The door closes the floor end of a vacuum's clear dust tube under 25 kPa suction and springs open 5,000 times; 100,000 a year. Heights are from the foot of the collar on the tube's far end, 2.5 mm beyond the tube itself: the tube's rim is at 192.4 mm, 111 mm across, with a 104 mm bore from 183 to 188 mm; a 2.5 × 45 mm hinge pin lies 60.5 mm behind the axis at 187.5 mm, in knuckles 36.8 mm over all, and a ledge on the tube stops the door at 105 degrees by meeting it 9 to 12 mm from the pin. A coil spring on the pin, between the knuckles, pushes the door open by a leg that stands up to 193 mm, its back 3.6 mm behind the pin's axis. In front, two lips 2.6 mm apart, with undersides at 183 mm and faces 61.4 mm out, hold it until a 25 degree wedge rises between them and pushes outward by about 2 mm. A 57 mm duct passes through the middle, with a soft ring sealing it inside a 70 mm tube that ends at 182 mm, and a rubber rim seal needs a 99 mm seat.

The catch must bend at every opening, so I mould it with the door in polycarbonate. An arm 12 mm long and 1.5 mm thick, bending alone, would strain about 3 per cent at 2 mm of lift. Two slots free a strap in the plate, so strap and arm bend together and the strain falls to about 1 per cent.

The barb hooks 1.2 mm under the lips. Its working slope is 20 degrees, flatter than the wedge, so the wedge's ramp meets the barb's knee and its blunt end can't pinch.

A 103.5 mm spigot keeps the tube's mouth round. A neck, 60 mm inside and 64 mm outside, gives the soft ring a wall to bond to. Behind, a cowl carries two cheeks outside the knuckles. They grip the pin, and their heels meet the stop ledge. Two slides form the rim seal's groove, the catch and the pin holes.

The part in FreeCAD (millimetres):

```python
"""Door."""

import math

import FreeCAD as App
import Part
from FreeCAD import Vector

DRAFT, PLAY, WALL, RIB = 0.5, 0.25, 2, 1.5
RIM_R = 55.4
BEAD_R = 52
KEEPER_Y = 61.4
LIP_Z = (183, 186.5)
DOOR_R = 55.5
DOOR_Z = (194, 196)
PLATE_Z = 193
SPIGOT_Z = 186.3
GROOVE_R = 49.5
GROOVE_Z = (189.5, 193.8)
NECK_R = (30, 32)
NECK_Z = 177
CATCH_W, CATCH_T, CATCH_Y, CATCH_Z = 9.6, 1.5, 61.5, 180
BARB_W, BARB, LAND, STRAP_Y, SLOT_W = 7, 1.2, 0.4, 51.5, 1.2  # depth of the barb, and slots beside the strap
BARB_ANGLE = 20  # the barb's working slope, flatter than the rod's ramp
HINGE_Y = 60.5
HINGE_Z = 187.5
KNUCKLE_R = 3.3
KNUCKLE_X = (14.2, 18.4)
COWL_R = 3.6
COWL_T = 4
TONGUE_X = 31
TONGUE_Y = 38
HEEL = (9, 12)
HINGE_PIN = dict(d=2.5, length=45, knurl=3.5)
PIN_D, PIN_L = HINGE_PIN["d"], HINGE_PIN["length"]
SPIGOT_R = BEAD_R - PLAY
SIDES = (1, -1)


def arms(corners, i):
    """A corner's point, and the directions from it to its two neighbours."""
    before, here, after = (Vector(*corners[j % len(corners)][:2]) for j in (i - 1, i, i + 1))
    return here, (before - here).normalize(), (after - here).normalize()


def outline(*corners):
    """A polygon; a corner with a third number is rounded to that radius."""
    path = []
    for i, corner in enumerate(corners):
        here, u, v = arms(corners, i)
        if len(corner) == 3:
            radius, half_angle = corner[2], u.getAngle(v) / 2
            reach = radius / math.tan(half_angle)
            middle = here + (u + v).normalize() * (radius / math.sin(half_angle) - radius)
            path.append((here + u * reach, middle, here + v * reach))
        else:
            path.append((here,))
    edges = []
    for points, following in zip(path, path[1:] + path[:1]):
        if len(points) == 3:
            edges.append(Part.Arc(*points).toShape())
        edges.append(Part.LineSegment(points[-1], following[0]).toShape())
    return Part.Wire(edges)


def across(width, *corners):
    """An outline in Y and Z, extruded to a width centred on the door."""
    face = Part.Face(outline(*corners))
    face.Placement = App.Placement(Vector(-width / 2, 0, 0), App.Rotation(Vector(1, 1, 1), 120))
    return face.extrude(Vector(width, 0, 0))


def drafted(height, *corners):
    """A convex outline on the plate's underside, narrowing by the draft over a height up or down."""
    inset = abs(height) * math.tan(math.radians(DRAFT))
    end = []
    for i, corner in enumerate(corners):
        here, u, v = arms(corners, i)
        moved = here + (u + v) * (inset / u.cross(v).Length)
        end.append((moved.x, moved.y) + tuple(radius - inset for radius in corner[2:]))
    first, last = outline(*corners), outline(*end)
    first.translate(Vector(0, 0, under))
    last.translate(Vector(0, 0, under + height))
    return Part.makeLoft([first, last], True, True)


def rectangle(x, y, width, length):
    """Corners of a rectangle centred on x, y."""
    u, v = width / 2, length / 2
    return (x - u, y - v), (x + u, y - v), (x + u, y + v), (x - u, y + v)


def nearest_edge(shape, point):
    """The edge whose middle is nearest to a point."""
    return min(shape.Edges, key=lambda edge: edge.CenterOfMass.distanceToPoint(point))


(under, top), (throat, neck), (low, high) = DOOR_Z, NECK_R, GROOVE_Z

# Plate with the rim seal's groove, a spigot that keeps the body's mouth round, and the inlet neck
profile = Part.Face(outline(
    (throat + 0.2, top, 1), (DOOR_R, top, 1.2), (DOOR_R, under), (GROOVE_R, high), (GROOVE_R, low),
    (SPIGOT_R, low - 0.1), (SPIGOT_R, SPIGOT_Z, 0.6), (SPIGOT_R - WALL, SPIGOT_Z), (GROOVE_R - RIB, low - 1.2, 1),
    (GROOVE_R - RIB - 0.1, PLATE_Z, 0.5), (neck + 0.2, PLATE_Z), (neck, NECK_Z), (throat, NECK_Z),
))
profile.Placement = App.Placement(Vector(0, 0, 0), App.Rotation(Vector(1, 0, 0), 90))
door = profile.revolve(Vector(0, 0, 0), Vector(0, 0, 1), 360)

# Catch: a tapering strap, slotted free of the plate, and its arm bend as one long spring; the barb has a lead-in
y, barb, hold, strap = -CATCH_Y, BARB - KEEPER_Y, LIP_Z[0] - 0.05, under + CATCH_T
slot_end = -STRAP_Y - SLOT_W / 2
for hand in SIDES:
    x = hand * (CATCH_W + SLOT_W) / 2
    slot = Part.makeBox(
        SLOT_W, slot_end + DOOR_R + 1, top - PLATE_Z, Vector(x - SLOT_W / 2, -DOOR_R - 1, PLATE_Z)
    )
    tip = Part.makeCylinder(SLOT_W / 2, top - PLATE_Z, Vector(x, slot_end, PLATE_Z), Vector(0, 0, 1), 180)
    door = door.cut(slot.fuse(tip))
gap = Part.makeBox(
    CATCH_W + SLOT_W, DOOR_R - STRAP_Y, top - PLATE_Z, Vector(-(CATCH_W + SLOT_W) / 2, -DOOR_R - 1, PLATE_Z)
)
door = door.cut(gap).removeSplitter()
catch = across(
    CATCH_W,
    (-STRAP_Y - 1, top), (-DOOR_R - 1, strap), (y - CATCH_T, strap, 2 * CATCH_T),
    (y - CATCH_T, under - WALL), (y - 1.1, CATCH_Z), (y - 0.4, CATCH_Z), (y, CATCH_Z + 0.6),
    (y, under, CATCH_T), (-DOOR_R, under), (-STRAP_Y - 1, (high + under) / 2),
)
door = door.fuse(catch).removeSplitter()

# The barb's knee rides on the rod's ramp, so that the rod's end can't pinch the barb against its lips
knee = barb - BARB / 2, hold - LAND - BARB / 2 / math.tan(math.radians(BARB_ANGLE))
hook = across(
    BARB_W, (y, hold), (barb, hold), (barb, hold - LAND), knee, (y, CATCH_Z), (y - 0.4, CATCH_Z)
)
door = door.fuse(hook).removeSplitter()

# Hinge cowl: a tongue, a wall for the spring's leg, and two cheeks whose heels are the door's stop
toe, back, sole, half = HINGE_Y - KNUCKLE_R, HINGE_Y + HEEL[1], HINGE_Z - KNUCKLE_R, PIN_L / 2 + 0.3
side = across(
    2 * TONGUE_X,
    (TONGUE_Y, under), (back, under), (back, top + 0.5, 1.2), (HINGE_Y, under + COWL_T, 10),
    (RIM_R - WALL, under + COWL_T, 10), (TONGUE_Y, top),
)
plan = drafted(
    COWL_T,
    (TONGUE_X, 0), (TONGUE_X, back - 4, 12), (half, back), (-half, back),
    (-TONGUE_X, back - 4, 12), (-TONGUE_X, 0),
)
tongue = side.common(plan)
wall = drafted(-2.2, *rectangle(0, HINGE_Y + COWL_R + WALL / 2, PIN_L - 1, WALL))
door = door.fuse(tongue).removeSplitter().fuse(wall).removeSplitter()

inner = KNUCKLE_X[1] + PLAY
for hand in SIDES:
    x = hand * (inner + half) / 2
    cheek = drafted(sole - under, *rectangle(x, (toe + back) / 2, half - inner, back - toe))
    door = door.fuse(cheek).removeSplitter()
    door = door.makeFillet(KNUCKLE_R - 0.1, [nearest_edge(door, Vector(x, toe, sole))])
    door = door.makeFillet(2.5, [nearest_edge(door, Vector(x, toe, under))])

pin = Part.makeCylinder(PIN_D / 2, 2 * PIN_L, Vector(-PIN_L, HINGE_Y, HINGE_Z), Vector(1, 0, 0))
result = door.cut(pin).removeSplitter()
Part.show(result)
```
